- Upper half of a flat oil tube in an air-cooled oil cooler; 72,000 a year.
- Datum: its flat top face, z = 0, with x from mid-length. Vertical oil columns stand at x = ±110 mm.
- The lower half nests inside. Its edge reaches up to z = -1, where it is 30.2 mm wide; its sides slope inward by 12° going down, and its ends are round about the columns.
- At each column the next tube comes down to z = +5 with a flat ring of 16 to 20.3 mm diameter. A 16 mm collar reaches 2 mm further down.
- Air fins, 30 mm deep, lie on z = 0 out to x = ±94. A corrugated strip inside ties the halves together out to x = ±100. Both are bare 3003 aluminium.
- Oil at 20 bar and up to 80 °C; proof test at 30 bar.
- Overall depth at most 33 mm.

The plate must join to the lower half, to the next tube and to bare fins, all at once. I make it from 1 mm 3003 sheet clad on both faces with 4343, so that one furnace heat brazes every joint.

It is drawn in three stages and then pierced. The skirt is drawn flared so that the lower half drops in, then clinched to its 12° wall. That holds the tube together before brazing.

A cup rises 5 mm at each column to meet the tube above. Its sloping wall and 1.5 mm radii suit drawing, and its flat land gives about 2 mm of braze width round the collar. The 16.2 mm hole leaves 0.1 mm all round the collar for filler.

Hoop stress at the cup's wide end is about 2 × 14 / (1 × cos 38°) = 36 MPa at 20 bar, against 40 MPa yield after brazing. The proof test will leave a small set, which I accept.

The part in FreeCAD (millimetres):

```python
"""Upper plate."""

from math import radians, tan

import FreeCAD as App
import Part
from FreeCAD import Vector

PORT_PITCH, CORE_DEPTH = 220, 32
TUBE_H = 5
PLATE_T = 1  # thick enough for the soft cups to bear the proof test at 30 bar
RIM_R, NECK_D, CUP_R, UPPER_CUP_H = 1.5, 22, 1.5, 5
CLINCH = 12
COLLAR_HOLE = 16.2  # each lower cup's collar enters the cup below, and lines up the stack
SKIRT_H = TUBE_H - PLATE_T
PORTS = [(-PORT_PITCH / 2, 0), (PORT_PITCH / 2, 0)]

# The outside of the plate: a long tray whose skirt slopes in
top_y = CORE_DEPTH / 2 - RIM_R * (1 - tan(radians(45 + CLINCH / 2)))
foot_y = top_y - SKIRT_H * tan(radians(CLINCH))


def profile(points):
    """A face across the plate, at the left port, from its (y, z) corners."""
    corners = [Vector(-PORT_PITCH / 2, y, z) for y, z in points]
    return Part.Face(Part.makePolygon(corners + corners[:1]))


middle = profile(
    [(-top_y, 0), (-foot_y, -SKIRT_H), (foot_y, -SKIRT_H), (top_y, 0)]
).extrude(Vector(PORT_PITCH, 0, 0))
end = profile([(0, 0), (0, -SKIRT_H), (foot_y, -SKIRT_H), (top_y, 0)]).revolve(
    Vector(-PORT_PITCH / 2, 0, 0), Vector(0, 0, 1), 180
)
other_end = end.rotated(Vector(0, 0, 0), Vector(0, 0, 1), 180)
form = middle.fuse(end).fuse(other_end).removeSplitter().Solids[0]
top = max(form.Faces, key=lambda f: f.CenterOfMass.z)
form = form.makeFillet(RIM_R, top.Edges)

# A cup at each end that rises straight from the rim
cups = [
    Part.makeCone(
        (CORE_DEPTH - RIM_R) / 2,
        NECK_D / 2,
        UPPER_CUP_H + PLATE_T / 2,
        Vector(x, y, -PLATE_T / 2),
    )
    for x, y in PORTS
]
form = form.multiFuse(cups).Solids[0]
cup_edges = [
    e
    for f in form.Faces
    if isinstance(f.Surface, Part.Cone) and f.CenterOfMass.z > 0
    for e in f.Edges
    if not isinstance(e.Curve, Part.Line)
]
form = form.makeFillet(CUP_R, cup_edges).Solids[0]

bottom = min(form.Faces, key=lambda f: f.CenterOfMass.z)
plate = form.makeThickness([bottom], -PLATE_T, 0.0001, True, False, 0, 0)
holes = [
    Part.makeCylinder(COLLAR_HOLE / 2, UPPER_CUP_H + PLATE_T, Vector(x, y, 0))
    for x, y in PORTS
]

result = plate.cut(holes).removeSplitter()
Part.show(result)
```
